- Driven roller of a pair that shears dough sheet into 6 mm noodles over 144 mm.
- Datum: mid-length; end plates' inner faces at ±74 mm.
- Mate: axis 17 mm away, 18 mm across, floors 12 mm. Its lands are 5.85 mm wide, centred from −63 to +57 at 12 mm pitch, the last from 66.1 to 72.8.
- Crank-end bush: 14 mm bore, −73.2 to −77. Cover hole: 15 mm, at −87.
- Gear-end bush: 8 mm bore, 73.2 to 77. It must place the roller within 0.15 mm.
- Gear: 6 mm wide, 7.86 mm bore, flat 2.83 mm from the axis; kept by a 6 mm E-clip, 0.7 thick. Cover at 87.4.
- Crank tip: 8 mm rod, two keys 3.4 thick, 10.6 over both, 11 long.
- 3 N m. Touches dough. 100,000 a year.

Noodles are cut by square edges passing each other, so the roller is turned and grooved from one bar of stainless 303. It is 18 mm across with 12 mm floors, and its lands enter the mate by 1 mm.

Grooves are 6.15 mm and most lands 5.85 mm, which leaves 0.15 mm a side. The float of both rollers together must not exceed that. A collar at 73.125 mm and the gear at 77.075 mm therefore hold the 3.8 mm bush with 0.15 mm to spare, while the crank end keeps 0.4 mm clear of its bush.

The crank's socket has an 8.2 mm bore and a broached keyway of 10.8 × 3.6 mm. Its corners would almost break through a 12 mm core, so the first land, 6.7 mm wide, lies over the socket's end. The journal round the mouth is 13.8 mm.

The far journal is 7.8 mm, with a flat for the gear and a groove for the clip.

The model, in FreeCAD:

```python
"""Wide driver."""

from math import radians, tan

import FreeCAD as App
import Part
from FreeCAD import Vector

HALF = 74  # from the middle to the inner face of a plate
SOCKET_BORE, PIN_BORE, BUSH_COLLAR, BUSH_L, BUSH_PLAY = 14, 8, 0.8, 3, 0.2
END_PLAY = 0.4
SOCKET_D, JOURNAL_D = SOCKET_BORE - BUSH_PLAY, PIN_BORE - BUSH_PLAY
DRIVE_D, DRIVE_DEPTH, KEYWAY_L, KEYWAY_W, KEYWAY_DEPTH = 8.2, 18, 10.8, 3.6, 15.4  # the crank's socket
CUTTER_D = 18
CUTTER_CORE = 12
WIDE = 6
CUT_WIDTH = 144
CUT_PLAY = 0.15
CUT_END = HALF - BUSH_COLLAR - END_PLAY
CUTTER_SOCKET = 87.5
CUTTER_PIN = 78
COLLAR_AT, GEAR_AT = HALF - BUSH_COLLAR - CUT_PLAY / 2, HALF + BUSH_L + CUT_PLAY / 2
GEAR_W, CUTTER_FLAT, FLAT_AT, CUTTER_END = 6, 2.8, GEAR_AT - CUT_PLAY, 85.6
CLIP_AT, CLIP_GROOVE, CLIP_T, GROOVE_W = GEAR_AT + GEAR_W, 6, 0.7, 0.75  # for an E-clip DIN 6799 6
GROOVE_AT = CLIP_AT + CLIP_T - GROOVE_W


def grooves(noodle, driver=True):
    """The grooves of a cutting roller as (from, to); the last one of each roller runs out at its end."""
    starts = [-CUT_WIDTH / 2 + noodle * (2 * k + 1) for k in range(CUT_WIDTH // noodle // 2)]
    spans = [(z - CUT_PLAY / 2, z + noodle + CUT_PLAY / 2) for z in starts]
    spans[-1] = (spans[-1][0], CUT_END)
    return spans if driver else [(-b, -a) for a, b in reversed(spans)]


def socket():
    """What is taken out of a roller's end for the crank; the mouth lies at z = 0."""
    tip = DRIVE_D / 2 / tan(radians(70))
    bore = Part.makeCylinder(DRIVE_D / 2, DRIVE_DEPTH)
    point = Part.makeCone(DRIVE_D / 2, 0, tip, Vector(0, 0, DRIVE_DEPTH))
    keyway = Part.makeBox(KEYWAY_L, KEYWAY_W, KEYWAY_DEPTH, Vector(-KEYWAY_L / 2, -KEYWAY_W / 2, 0))
    return bore.multiFuse([point, keyway])


def flat(height, start):
    """What is milled away for a flat, so high over the axis and from z = start on."""
    return Part.makeBox(5, 20, 30, Vector(height, -10, start))


noodle = WIDE
driver = True

start, d = (-CUTTER_SOCKET, SOCKET_D) if driver else (-CUTTER_PIN, JOURNAL_D)
edges = [-CUT_END, *(z for span in grooves(noodle, driver) for z in span), CUT_END]
lands = [(a, b) for a, b in zip(edges[::2], edges[1::2]) if b > a]

roller = Part.makeCylinder(d / 2, -CUT_END - start, Vector(0, 0, start))
sections = [
    Part.makeCylinder(r, b - a, Vector(0, 0, a))
    for r, a, b in [
        (CUTTER_CORE / 2, -CUT_END, COLLAR_AT),
        (JOURNAL_D / 2, COLLAR_AT, CUTTER_END),
        *((CUTTER_D / 2, a, b) for a, b in lands),
    ]
]
roller = roller.multiFuse(sections).removeSplitter()

groove_pos = Vector(0, 0, GROOVE_AT)
clip_groove = Part.makeCylinder(JOURNAL_D, GROOVE_W, groove_pos).cut(
    Part.makeCylinder(CLIP_GROOVE / 2, GROOVE_W, groove_pos)
)
roller = roller.cut(clip_groove)
end_edges = [
    e
    for e in roller.Edges
    if isinstance(e.Curve, Part.Circle)
    and min(abs(e.Curve.Center.z - start), abs(e.Curve.Center.z - CUTTER_END)) < 1e-4
]
roller = roller.makeChamfer(0.4, end_edges)
roller = roller.cut(flat(CUTTER_FLAT, FLAT_AT))
if driver:
    roller = roller.cut(socket().translated(Vector(0, 0, start)))

result = roller
Part.show(result)
```
